A fire robot raises its cameras on a mast. The mast's backbone is an upright channel of 3 mm mild steel, and this part joins the channel's lower end to the robot's lid.

Datum: the outer face of the channel's web, x to the rear; y from the mast's middle.

- Channel: flanges with outer faces at y = ±57, running from the web forward to x = −107. It ends 8 mm above the lid.
- Lid: M8 threads at x = −105 and −15, y = ±73, reached from above.
- Room: a water pipe's flank at y = −87, and a cable gland from x = 19 at y = 52.

With the head fully up, a jolt on rough ground can put 320 N m on the joint, in any direction. The mast comes off in one piece for repair. Damp, under a cover. 60 a year.

The mast must unbolt as a unit, so the channel is welded to a plate and the plate is screwed to the lid. The 8 mm height fits a laser-cut S235 plate, which welds to the channel and is painted with it.

The plate is 139 × 168 mm. It reaches 10 mm or more beyond the channel at front and back, which leaves room for the weld, and 11 mm beyond the screws at each side. That still clears pipe and gland.

The screws stand outside the flanges, where a key gets at them. Sideways, 320 N m over their 146 mm spacing puts 2.2 kN on each pair. On the 16 mm from flange to screw it bends the plate with 35 N m, or 35,000 / (139 × 8² / 6) = 24 MPa. Fore and aft, the 90 mm spacing gives 1.8 kN a screw. The holes are 9 mm, plain clearance.

CAD program (CadQuery, mm):

```python
"""Lift foot. The outer face of the channel's web is at x = 345 and the front edges of its flanges are at x = 238; z = 0 lies on the lid."""

import cadquery as cq

CLEAR = {3: 3.4, 4: 4.5, 5: 5.5, 6: 6.6, 8: 9, 10: 11, 12: 13.5, 16: 18}
SIDES = (-1, 1)  # left, right
CHANNEL_X = (228, 345)
FOOT_T = 8
FOOT_SCREWS = [(x, s * 73) for x in (240, 330) for s in SIDES]


def oblong(x0, x1, y0, y1, height, radius):
    """A plate on z = 0, its upright corners rounded."""
    return (
        cq.Workplane("XY")
        .center((x0 + x1) / 2, (y0 + y1) / 2)
        .rect(x1 - x0, y1 - y0)
        .extrude(height)
        .edges("|Z")
        .fillet(radius)
    )


foot = oblong(CHANNEL_X[0] - 10, CHANNEL_X[1] + 12, -84, 84, FOOT_T, 6)
screw_holes = cq.Workplane("XY").pushPoints(FOOT_SCREWS).circle(CLEAR[8] / 2).extrude(FOOT_T)
foot = foot.cut(screw_holes)

result = foot
```
